A trochoid oil pump needs an end cover that also houses its relief valve. Datum: shaft axis on the joint face. The body has a 27 mm rotor pocket centred at y -1.8, M5 holes at radius 22.5 (90°, 210°, 330°) for 30 mm screws engaging 10, 2.5 mm dowels standing 4 high at radius 21.5 (-15°, 195°), and mirrored kidneys 5 wide at radius 9 round y -0.9, from -37° to 60°; +x is suction. The 7.96 mm shaft stands 7.35 high and may push sideways with 150 N. The valve's plunger is 9.97 mm across, with a 90° cone sealing at 6.6 mm and, for 6 mm behind that, a 7.5 mm neck that leaves the ports to suction open; its M12 × 1 nut engages 10 mm, ending 20 mm from that edge, on a 19 mm washer. A 33 × 1.9 O-ring seals the joint. A 24 mm nameplate takes two 1.6 mm rivets 19 apart. Oil reaches 0.5 MPa; 4,000 covers a year.

Sand-cast grey iron suits the volume and lets the shaft run in a plain blind bore, at 3 MPa or less. Everything drafts from the joint face, with the valve barrel lying across the plate so that the cover stays 26.5 mm high.

The valve is machined from one side: thread, 10 mm bore and a 60° seat whose 6.6 mm outer edge meets the cone, 30 mm from the barrel's face. Two 5 mm drillings join it to the kidneys. A 2.4 mm vent takes leakage from the shaft's end to suction, since 0.5 MPa there would push the shaft with 25 N.

The O-ring groove is 1.45 deep for 24% squeeze. Its centre sits at y -0.5, a compromise that leaves 0.95 mm to the pocket and 1.25 mm to the nearest screw holes. Ribs carry the screw seats at 20 mm. Both dowel holes are 2.53 mm, so the cover slides on.

CAD program (build123d, mm):

```python
"""Cover. Origin: the shaft's axis on the joint face."""

import math
from build123d import *

DRAFT, ARCH_DRAFT, SIDE_DRAFT = 1.5, 2, 3
STOCK, END_STOCK = 1.5, 2.4  # for machining; END_STOCK at the foot of a drafted end
BARREL_R = 21
LOBE_R = 5.5
SCREW_R, SCREW_START = 22.5, 90
ECCENTRIC = 1.8
MIDWAY = (0, -ECCENTRIC / 2)
JOURNAL_D = 8
KIDNEY_R, KIDNEY_W, KIDNEY_DEPTH, KIDNEY_ARC = 9, 5, 3, (-37, 60)
GROOVE_D, GROOVE_W, GROOVE_DEPTH, GROOVE_AT = 34, 2.5, 1.45, (0, -0.5)  # its outer wall grips the ring
COVER_T, RIB_W, RIB_H, SCREW_SEAT_D, SCREW_SEAT_Z = 10, 15, 20.5, 10, 20
BOSS_D, BOSS_H = 26.5, 26.5
PAD_R, PAD_ARC, PAD_W, PAD_H = 17.5, (-108, -72), 2.5, 0.6  # low cast pad between the front ribs
SCREW_HOLE = 5.5
DOWEL_L = 10
DOWEL_IN = 6
DOWEL_DRILL = 2.4
DOWEL_SLIP = 2.53
DOWEL_R, DOWEL_ANGLE, DOWEL_SINK = 21.5, -15, 3
JOURNAL_DRILL, STUB_DEPTH, STUB_FLOOR = 7.8, 7, 7.5  # blind journal
VENT_D, VENT_AT = DOWEL_DRILL, (1.2, 2.2)  # from the shaft's end to the valve's suction side
RIVET_D = 1.6
RIVET_X = 9.5
RIVET_DEPTH = 4.5
VALVE_Y, VALVE_Z, VALVE_R, VALVE_FACE_X = 5, 14, 11.5, 28
DOME_X = -4  # axis of the barrel's round closed end
VALVE_THREAD = 12
VALVE_DRILL = 11
VALVE_THREAD_L, VALVE_DRILL_L, VALVE_SINK = 13.5, 15, 13
VALVE_BORE, PASSAGE_D, PASSAGE_END_X = 10, 6, -9
SEAT_D, SEAT_ANGLE, SEAT_X = 6.6, 60, -2  # steeper than the plunger's cone, which so seals on its outer edge
RISER_D, RISER_ANGLE = 5, 140  # from the kidneys up to the valve
DOWN = (Align.CENTER, Align.CENTER, Align.MAX)
UP = (Align.CENTER, Align.CENTER, Align.MIN)


def tan(degrees):
    return math.tan(math.radians(degrees))


def polar(radius, degrees, about=(0, 0)):
    return about[0] + radius * math.cos(math.radians(degrees)), about[1] + radius * math.sin(math.radians(degrees))


def on_kidney(degrees):
    """A point on the kidneys' centre line, whose centre lies midway between the rotors' axes."""
    return polar(KIDNEY_R, degrees, MIDWAY)


SCREW_AT = [polar(SCREW_R, SCREW_START + 120 * k) for k in range(3)]
RISER_AT = [on_kidney(KIDNEY_ARC[1]), on_kidney(RISER_ANGLE)]
DOWEL_AT = [polar(DOWEL_R, DOWEL_ANGLE), polar(DOWEL_R, 180 - DOWEL_ANGLE)]
RIVET_AT = [(-RIVET_X, 0), (RIVET_X, 0)]


def hole(d, depth, point=0, sink=0, sink_angle=90):
    """Cuts a hole down from each current place, with a drill's point of that angle and a countersink of that diameter."""
    Cylinder(d / 2, depth, align=DOWN, mode=Mode.SUBTRACT)
    if point:
        with Locations((0, 0, -depth)):
            Cone(0, d / 2, d / 2 / tan(point / 2), align=DOWN, mode=Mode.SUBTRACT)
    if sink:
        Cone(d / 2, sink / 2, (sink - d) / 2 / tan(sink_angle / 2), align=DOWN, mode=Mode.SUBTRACT)


def trigon(pitch_r, corner_r, side_r, start):
    """Three round corners on a pitch circle, joined by arcs whose middles lie at side_r."""
    gap = side_r - corner_r
    back = (pitch_r**2 - gap**2) / (2 * gap - pitch_r)
    with BuildSketch() as outline:
        for k in range(3):
            with PolarLocations(back, 1, start_angle=start + 120 * k):
                Circle(back + side_r, mode=Mode.INTERSECT if k else Mode.ADD)
        fillet(outline.vertices(), corner_r)
    return outline.sketch


def barrel_outline(below):
    """The outline that body and cover share at their joint, as the draft has grown it so far below."""
    grown = below * tan(DRAFT)
    return trigon(SCREW_R, LOBE_R + grown, BARREL_R + grown, SCREW_START)


def arch(radius, height):
    """A boss that stands on the parting: a round top about that height, on drafted sides."""
    x, y = polar(radius, ARCH_DRAFT, (0, height))
    foot = x + (y + STOCK) * tan(ARCH_DRAFT)
    with BuildSketch() as section:
        with BuildLine():
            ThreePointArc((x, y), (0, height + radius), (-x, y))
            Polyline((-x, y), (-foot, -STOCK), (foot, -STOCK), (x, y))
        make_face()
    return section.sketch


def kidneys():
    start, end = KIDNEY_ARC
    with BuildSketch() as ports:
        SlotArc(Edge.make_three_point_arc(on_kidney(start), on_kidney(0), on_kidney(end)), KIDNEY_W)
        mirror(about=Plane.YZ)
    return ports.sketch


PARTING = Plane.XY.offset(-STOCK)


def upright(face):
    return abs(face.normal_at().Z) < 0.01


def above_parting(edge):
    return edge.center().Z > 0


def cover_casting():
    with BuildPart() as envelope:
        with BuildSketch(PARTING):
            add(barrel_outline(STOCK))
        extrude(amount=BOSS_H + 2 * STOCK)
        draft(envelope.faces().filter_by(upright), PARTING, DRAFT)
    with BuildPart() as barrel:
        with BuildSketch(Plane.YZ.offset(DOME_X)):
            with Locations((VALVE_Y, 0)):
                add(arch(VALVE_R, VALVE_Z))
        extrude(amount=VALVE_FACE_X + END_STOCK - DOME_X)
        draft(barrel.faces().sort_by(Axis.X)[-1], PARTING, DRAFT)
        with BuildSketch(Plane.YZ.shift_origin((0, VALVE_Y, 0)).offset(DOME_X)):
            add(arch(VALVE_R, VALVE_Z))
            split(bisect_by=Plane.YZ)
        revolve(axis=Axis((DOME_X, VALVE_Y, 0), (0, 0, 1)), revolution_arc=180)
    spread = (COVER_T + STOCK) * tan(SIDE_DRAFT)
    with BuildPart() as ribs:
        with BuildSketch(PARTING):
            with PolarLocations(SCREW_R - 3, 3, start_angle=SCREW_START):
                Rectangle(SCREW_R, RIB_W + 2 * spread)
            with Locations(SCREW_AT[2]):  # the rib beside the barrel runs into it
                Rectangle(RIB_W, RIB_W, align=(Align.CENTER, Align.MIN))
        extrude(amount=RIB_H + STOCK, taper=SIDE_DRAFT)
        add(envelope.part, mode=Mode.INTERSECT)
        fillet(ribs.edges().group_by(Axis.Z)[-1], 1.5)
    with BuildPart() as casting:
        with Locations(PARTING):
            foot, rise = BOSS_D / 2 + spread, BOSS_H + 2 * STOCK
            Cone(foot, foot - rise * tan(SIDE_DRAFT), rise, align=UP, rotation=(0, 0, -90))
        plate = split(envelope.part, Plane.XY.offset(COVER_T), Keep.BOTTOM, mode=Mode.PRIVATE)
        for feature, radius in ((barrel.part, 2.5), (ribs.part, 2), (plate, 1.5)):
            add(feature)
            fillet(casting.edges(Select.NEW).filter_by(above_parting), radius)
        with BuildSketch(Plane.XY.offset(COVER_T)):
            SlotArc(Edge.make_three_point_arc(*[polar(PAD_R, a) for a in (PAD_ARC[0], -90, PAD_ARC[1])]), PAD_W)
        extrude(amount=PAD_H, taper=15)
    return casting.part


with BuildPart() as cover:
    add(cover_casting())
    Box(2 * VALVE_FACE_X, 4 * SCREW_R, BOSS_H, align=UP, mode=Mode.INTERSECT)
    with BuildSketch():
        add(kidneys())
    extrude(amount=KIDNEY_DEPTH, mode=Mode.SUBTRACT)
    with BuildSketch():
        with Locations(GROOVE_AT):
            Circle((GROOVE_D + GROOVE_W) / 2)
            Circle((GROOVE_D - GROOVE_W) / 2, mode=Mode.SUBTRACT)
    extrude(amount=GROOVE_DEPTH, mode=Mode.SUBTRACT)
    with Locations(Rot(180, 0, 0)):
        hole(JOURNAL_DRILL, STUB_FLOOR)
        hole(JOURNAL_D, STUB_DEPTH)
    with Locations([Pos(at) * Rot(180, 0, 0) for at in RISER_AT]):
        hole(RISER_D, VALVE_Z + 1, 140)
    with Locations([Pos(at) * Rot(180, 0, 0) for at in DOWEL_AT]):
        hole(DOWEL_SLIP, DOWEL_L - DOWEL_IN + 0.5, sink=DOWEL_SINK)
        hole(DOWEL_DRILL, DOWEL_L - DOWEL_IN + 1.5, 140)
    with Locations(Pos(VENT_AT) * Rot(180, 0, 0)):
        hole(VENT_D, VALVE_Z - PASSAGE_D / 2, 140)
    with Locations([Pos(*at, SCREW_SEAT_Z) for at in SCREW_AT]):
        hole(SCREW_HOLE, SCREW_SEAT_Z)
        Cylinder(SCREW_SEAT_D / 2, BOSS_H, align=UP, mode=Mode.SUBTRACT)
    with Locations([Pos(*at, BOSS_H) for at in RIVET_AT]):
        hole(RIVET_D, RIVET_DEPTH, 140)
    with Locations(Pos(VALVE_FACE_X, VALVE_Y, VALVE_Z) * Rot(0, 90, 0)):
        hole(VALVE_THREAD, VALVE_THREAD_L, sink=VALVE_SINK)
        hole(VALVE_DRILL, VALVE_DRILL_L)
        hole(VALVE_BORE, VALVE_FACE_X - SEAT_X - 0.5)
        hole(VALVE_BORE - 0.2, VALVE_FACE_X - SEAT_X)
    with Locations(Pos(SEAT_X, VALVE_Y, VALVE_Z) * Rot(0, 90, 0)):
        hole(PASSAGE_D, SEAT_X - PASSAGE_END_X, 140, SEAT_D, SEAT_ANGLE)

result = cover.part
```
